A vacuum-formed ABS hood of about 1 kg hangs under a flat plate and covers a robot's motor, and this piece stiffens the hood's upper edge and takes the screws that hold it up at its closed end; at its open end a tab is screwed under the drive's bracket. Measured from the hood's open end, the inside is 198 mm wide with straight sides from an end wall at 3 mm to 263 mm, then closes in a half circle of 99 mm radius, and its walls lean in by 3° on the way down; two M5 screws come down through the plate at 323 mm, 60 mm to each side, into threaded inserts 7 mm long for 6 mm holes, and a 2 mm foam gasket on top must be squeezed to 1.4 mm. A drive 145 mm wide, which reaches 290 mm from the open end, passes down through the opening as the hood is lifted over it; 150 are needed a year, for a hall with splashes.

ABS bonds well to an ABS hood, and a flat outline at 150 a year suits routing from 6 mm sheet, without a mould. A laser would melt and char ABS, and the fumes contain hydrogen cyanide. The cutter leaves its own radius in the corners between band and bosses, where nothing is in its way. The rim is a U-shaped band 9 mm wide, open toward the end wall, which leaves 179 mm for the 145 mm drive.

Its outline is 0.4 mm inside the hood's wall. Over the 6 mm thickness the wall leans in by 0.3 mm, so the rim still enters, with a little room for adhesive.

The screws lie too far in for the band alone, so a round boss of 11 mm radius surrounds each hole. Both bosses begin at 312 mm, beyond the end of the drive. The inserts are melted into 6 mm holes and left 1.4 mm proud. They then stop against the plate and set the gasket's squeeze at the closed end, however hard the screws are tightened. At the open end the height of the tab under the bracket sets it.

CAD program (FreeCAD, mm):

```python
"""Dome rim."""

import FreeCAD as App
import Part
from FreeCAD import Vector

SIDES = (-1, 1)
BRACKET_BACK = 75
LOBE_HALF = 102
LOBE_END = 440
DOME_LONG = LOBE_END - BRACKET_BACK
DOME_WALL = 3
DOME_LEDGE = 9
DOME_NOSE = DOME_LONG - LOBE_HALF
DOME_RIM = 6
INSERT_D = 6
DOME_BOSSES = [(323, side * 60) for side in SIDES]  # where the plate's two screws come down


def rim_band(outer, inner, z=0):
    """The band that follows a dome's rim between two half widths; it is open toward the end wall."""
    def line(x1, y1, x2, y2):
        return Part.LineSegment(Vector(x1, y1, z), Vector(x2, y2, z)).toShape()

    def nose(half, side):
        return Part.Arc(
            Vector(DOME_NOSE, side * half, z),
            Vector(DOME_NOSE + half, 0, z),
            Vector(DOME_NOSE, -side * half, z),
        ).toShape()

    return Part.Face(Part.Wire([
        line(DOME_WALL, -outer, DOME_NOSE, -outer),
        nose(outer, -1),
        line(DOME_NOSE, outer, DOME_WALL, outer),
        line(DOME_WALL, outer, DOME_WALL, inner),
        line(DOME_WALL, inner, DOME_NOSE, inner),
        nose(inner, 1),
        line(DOME_NOSE, -inner, DOME_WALL, -inner),
        line(DOME_WALL, -inner, DOME_WALL, -outer),
    ]))


DOME_RIM_HALF = LOBE_HALF - DOME_WALL - 0.4


def make_dome_rim():
    band = rim_band(DOME_RIM_HALF, DOME_RIM_HALF - DOME_LEDGE, -DOME_RIM)
    rim = band.extrude(Vector(0, 0, DOME_RIM))
    bosses = [Part.makeCylinder(11, DOME_RIM, Vector(x, y, -DOME_RIM)) for x, y in DOME_BOSSES]
    rim = rim.multiFuse(bosses).removeSplitter()
    for x, y in DOME_BOSSES:
        rim = rim.cut(Part.makeCylinder(INSERT_D / 2, DOME_RIM, Vector(x, y, -DOME_RIM)))
    return rim


result = make_dome_rim()
Part.show(result)
```
